- Outer shell and structure of a robot's wrist joint. It carries a finished drive module and, on a side branch square to it, the next link.
- Datum: where barrel axis z and branch axis x cross.
- Module: ring of 71.96 mm diameter with its shoulder at z = −8.5; eight M3 threads and a 3 mm dowel at 33 mm radius. Above, it fits through 61 mm except for four ears reaching 36 mm radius. It goes in from below and is screwed from above.
- Turning seam at z = −52, with a bonded lip ring of 77 mm diameter.
- Cap over a 4 mm orange sealing ring, which lies on the rim at z = 48: four M2.5 screws at 36 mm radius.
- Next link at x = 50: spigot 59.96 mm, eight M3 on 68 mm or on 32 mm, a 3 mm dowel, wires through the middle.
- Peak torque 36 N m. Splashes.
- Provide a zero mark. 2,400 a year.

The branch is hollow, 66 mm wide, behind an 8 mm end wall with a 20 mm cable hole. No metal core can be drawn from it, so the shell is gravity die cast in A356 round a sand core, then bored from three sides and painted.

The barrel is 80 mm outside with a 3.5 mm wall. A 5 mm ledge inside, bored to 61 mm, is the module's seat: the ring stops under it and eight screws come through from the cap's side. At the 36 N m peak each takes 36 / (0.033 × 8) = 136 N sideways. Four scallops let the ears past.

The mouth is bored to 77 mm for the lip ring, which leaves 1.5 mm of wall over a short length. Four bosses, 7 mm across, take the cap's screws, and cones under them run into the wall.

A 7 mm blend joins branch and barrel, easy to wipe. An M3 hole 4 mm from the branch's face takes the zero mark.

The part in CadQuery (millimetres):

```python
"""Small housing."""

import math
import cadquery as cq

PITCH = {2: 0.4, 2.5: 0.45, 3: 0.5, 4: 0.7, 5: 0.8, 6: 1}
CLEAR = {2: 2.4, 2.5: 2.9, 3: 3.4, 4: 4.5, 5: 5.5, 6: 6.6}
EDGE = 0.5
PIN_FIT = 0.02
SEAM, BLEND_R, RING_H = 0.5, 7, 4
CAP_SCREW_INSET = 4
MARK_BACK, MARK_DEPTH = 4, 4.5  # zero mark beside a small branch's face
WALL = 3.5
BOSS_D = 7
BOSS_L = 13
STOCK = 1.5
RECESS, DOWEL_D, DOWEL_IN, LINK_THREAD = 3, 3, 3, 7  # link face
DOWEL_SLIP = DOWEL_D + PIN_FIT
FLANGE_T, RELIEF_H = 4, 0.5
MOUTH_L = 8
GLAND = 1.5
GLAND_Z = (1.3, 5)
LEDGE_T = 5
SEAT_H = 4
WEB_R = 2
LOBE_R = 8.5
PILOT_H = 3
EAR_ANGLE = 50


class Small:
    """One size of joint. z runs along its axis toward the cap and x along its branch, from where the two cross."""

    d = 80  # barrel
    out = 52  # to the next link's face
    top = 48  # rim under the orange ring
    branch = 50
    branch_d = 77
    cap_h = 15
    cap_screw = (2.5, 20)
    link_wall = 8
    cable_hole = 20
    link_n = 8  # screws from the output flange into the next link
    link_angle = 21
    end_pcd = 32  # screws of a tube end
    flange_d = 60
    flange_screw = (3, 10)  # from the output flange into the bearing
    flange_n = 8
    flange_pcd = 29
    cross_w = 12  # crossed roller bearing
    module_angles = (-8, 8)  # the gear case's screws in each quarter
    spline_w = 6  # strain wave gear
    cup_l = 18.5
    ledge_d = 61  # all of the module above its gear case passes the housing's ledge

    r, bore = d / 2, d - 2 * WALL
    face = SEAM - out
    cross_z = FLANGE_T + RELIEF_H - out
    cross_top = cross_z + cross_w
    boss_z = cross_top - 1
    spline_z = boss_z + cup_l
    spline_top = spline_z + spline_w
    case_z = spline_top + PILOT_H + 0.5
    cap_z = top + RING_H
    cap_top = cap_z + cap_h
    cap_seat = cap_top - 1.7 - cap_screw[0]
    cap_screw_r = r - CAP_SCREW_INSET
    rim_d, ring_d = bore + 1, bore - 1  # output flange, gear case
    link_r, ear_r = rim_d / 2 - 3, ring_d / 2 - 3
    lobe_r = bore / 2 - 0.2 - LOBE_R
    end_thread = link_wall + 1.5


def turned(outline, plane="XZ", origin=(0, 0, 0)):
    """A turned piece from its corners (diameter, z)."""
    points = [(d / 2, z) for d, z in outline]
    return cq.Workplane(plane, origin=origin).polyline(points).close().revolve(360, (0, 0, 0), (0, 1, 0))


def level(z):
    return cq.Workplane("XY").workplane(offset=z)


def circle(plane, radius, count, z, start=0.0):
    """Places on a bolt circle."""
    return cq.Workplane(plane).workplane(offset=z).polarArray(radius, start, 360, count)


def drilled(body, places, d, depth):
    return body.cut(places.circle(d / 2).extrude(-depth))


def tapped(body, places, d, depth, pitches=3):
    """Blind threads, with the core hole some pitches deeper."""
    body = drilled(body, places, d, depth)
    return drilled(body, places, d - PITCH[d], depth + pitches * PITCH[d])


def housing_skin(s):
    barrel = cq.Workplane(cq.Plane((0, 0, s.face), (-1, 0, 0), (0, 0, 1))).circle(s.r).extrude(s.top - s.face)
    branch = cq.Workplane(cq.Plane((0, 0, 0), (0, 0, -1), (1, 0, 0))).circle(s.branch_d / 2).extrude(s.branch)
    skin = barrel.union(branch)
    return skin.edges().filter(lambda e: e.geomType() not in ("LINE", "CIRCLE")).fillet(BLEND_R)


def housing_room(s):
    """The cored hollow: barrel and branch, less the ledge for the drive module and the bosses for the cap's screws."""
    low, high, past = s.case_z - SEAT_H, s.case_z + LEDGE_T + STOCK, 2 * STOCK
    room = (
        cq.Workplane("YZ")
        .circle(s.r - 7)
        .extrude(s.branch - RECESS - s.link_wall)
        .faces(">X")
        .edges()
        .fillet(3)
    )
    room = drilled(room, level(high), 2 * s.d, high - low)
    barrel = (
        cq.Workplane("XZ")
        .moveTo(0, s.face - past)
        .lineTo(s.bore / 2, s.face - past)
        .lineTo(s.bore / 2, low)
        .lineTo((s.ring_d - past) / 2, low)
        .lineTo((s.ring_d - past) / 2, s.case_z - STOCK)
        .lineTo((s.ledge_d - past) / 2, s.case_z - STOCK)
        .lineTo((s.ledge_d - past) / 2, high)
        .lineTo(s.bore / 2 - WEB_R, high)
        .tangentArcPoint((s.bore / 2, high + WEB_R), relative=False)
        .lineTo(s.bore / 2, s.top + past)
        .lineTo(0, s.top + past)
        .close()
        .revolve(360, (0, 0, 0), (0, 1, 0))
    )
    foot = s.top - BOSS_L
    boss = turned([(0, foot - BOSS_D), (BOSS_D, foot), (BOSS_D, s.top + STOCK), (0, s.top + STOCK)]).val()
    bosses = circle("XY", s.cap_screw_r, 4, 0, 45).eachpoint(lambda place: boss.moved(place), True)
    return room.union(barrel).cut(bosses)


def cap_thread(s):
    return math.ceil(s.top - s.cap_seat + s.cap_screw[1] + 1)


s = Small

shell = housing_skin(s).cut(housing_room(s))

# mouth with the seam seal's seat, the drive module's seat, and the ledge that it is screwed to
gland, mouth, gland_top, ledge_top = s.rim_d + 2 * GLAND, s.rim_d + 1, GLAND_Z[1] - s.out, s.case_z + LEDGE_T
shell = shell.cut(turned([(0, s.face), (gland + 0.6, s.face), (gland, s.face + 0.3), (gland, gland_top), (mouth, gland_top),
                          (mouth, MOUTH_L - s.out), (0, MOUTH_L - s.out)]))
shell = drilled(shell, level(s.case_z), s.ring_d, SEAT_H)
shell = shell.cut(turned([(0, s.case_z), (s.ledge_d + 0.8, s.case_z), (s.ledge_d, s.case_z + 0.4), (s.ledge_d, ledge_top + STOCK),
                          (0, ledge_top + STOCK)]))
lobe_top = ledge_top + STOCK + WEB_R
shell = drilled(shell, circle("XY", s.lobe_r, 4, lobe_top, EAR_ANGLE), 2 * LOBE_R, SEAT_H + LEDGE_T + STOCK + WEB_R)
# the module's screws are between the motor case's ears, with the dowel in the middle of the first place
for a in s.module_angles:
    shell = drilled(shell, circle("XY", s.lobe_r, 4, lobe_top, EAR_ANGLE - 45 + a), 2 * LOBE_R, STOCK + WEB_R)
for a in s.module_angles:
    shell = drilled(shell, circle("XY", s.ear_r, 4, ledge_top, EAR_ANGLE - 45 + a), CLEAR[3], LEDGE_T)
shell = drilled(shell, circle("XY", s.ear_r, 1, lobe_top, EAR_ANGLE - 45), DOWEL_SLIP, LEDGE_T + STOCK + WEB_R)
shell = tapped(shell, circle("XY", s.cap_screw_r, 4, s.top, 45), s.cap_screw[0], cap_thread(s))

# the branch takes the next drive module or a tube end: recess, cable hole, threads and dowel hole
branch_face = cq.Plane((s.branch, 0, 0), (0, 0, 1), (1, 0, 0))
floor = -RECESS
recess_outline = [(0, 0), (s.flange_d + 2 * EDGE, 0), (s.flange_d, -EDGE), (s.flange_d, floor), (s.cable_hole + 2, floor),
                  (s.cable_hole, floor - 1), (s.cable_hole, floor - s.link_wall), (0, floor - s.link_wall)]
shell = shell.cut(turned(recess_outline, "ZX", (s.branch, 0, 0)))
shell = tapped(shell, circle(branch_face, s.link_r, s.link_n, 0, s.link_angle), 3, LINK_THREAD)
shell = drilled(shell, circle(branch_face, s.flange_pcd / 2, 1, floor), DOWEL_SLIP, DOWEL_IN + 1)
shell = tapped(shell, circle(branch_face, s.end_pcd / 2, s.flange_n, floor, 180 / s.flange_n), s.flange_screw[0], s.end_thread)

zero_mark = cq.Plane((s.branch - MARK_BACK, 0, -s.branch_d / 2 - EDGE), (1, 0, 0), (0, 0, -1))
shell = tapped(shell, cq.Workplane(zero_mark), 3, MARK_DEPTH)

result = shell
```
